- Links the shoulder and elbow joints of a rover's arm that lifts 5 kg.
- Datum: the shoulder flange's face. The elbow flange's face lies 361 mm from it, on the same axis.
- Each flange has a spigot, 46.5 in diameter and 45 long, with M4 threads from four sides, 14 from the face.
- A ring, 50.2 in bore and 22 long, goes over each end, for the heads of those screws.
- Bending: 94 N m at the shoulder end, falling to 55 N m at the elbow. Twist: 26 N m.
- The gripper is 0.89 m beyond this part's middle, and may sink by 5 mm at most from its bending.
- Cables are strapped along the outside.
- Outdoors; two a year.

Stiffness decides, not strength. A 50 × 2 mm tube of 6061-T6 bends by 74,500 × 361 / (69,000 × 87,000) = 0.0045 rad under the mean moment. Over 0.89 m the gripper sinks by 4 mm, inside the 5 allowed.

This is stock tube, sawn to 361 mm. Its 46 mm bore is too tight for the spigots, so each end is bored to 46.6 for a depth of 46 mm. That leaves a film of 0.05 mm all round for epoxy, which carries the load over the full 45 mm.

The weakest section is where the boring ends, with 1.7 mm of wall: 89 N m / 3,010 mm³ = 30 MPa, a small part of the yield.

Four 4.5 mm holes, 14 mm from each end, let the M4 screws through ring and tube into the spigot. They have play, so they hold the joint while the epoxy cures and don't carry the bending.

The model, in OpenSCAD:

```openscad
// Upper arm tube.

$fn = 96;

eps = 0.01;

M4_CLEAR = 4.5;  // clearance holes
LARGE_YOKE = 65;  // strain wave size 25
SMALL_YOKE = 58;  // size 20
SPIGOT_T = 8;
SPIGOT_L = 45;
SPIGOT_PIN = 14;
UPPER_ARM = 500;
UPPER_D = 50;
ARM_WALL = 2;
UPPER_SEAT = 46.6;
UPPER_TUBE_L = UPPER_ARM - LARGE_YOKE - SMALL_YOKE - 2 * SPIGOT_T;

module sleeve(bore, d, length) {
    difference() {
        cylinder(d = d, h = length);
        translate([0, 0, -eps])
            cylinder(d = bore, h = length + 2 * eps);
    }
}

module upper_arm_tube() {
    difference() {
        sleeve(UPPER_D - 2 * ARM_WALL, UPPER_D, UPPER_TUBE_L);

        // spigot seats
        for (z = [-eps, UPPER_TUBE_L - SPIGOT_L - 1])
            translate([0, 0, z])
                cylinder(d = UPPER_SEAT, h = SPIGOT_L + 1 + eps);

        // crossed spigot screws
        for (z = [SPIGOT_PIN, UPPER_TUBE_L - SPIGOT_PIN], way = [[0, 90, 0], [-90, 0, 0]])
            translate([0, 0, z])
                rotate(way)
                    cylinder(d = M4_CLEAR, h = UPPER_D + 2, center = true);
    }
}

upper_arm_tube();
```
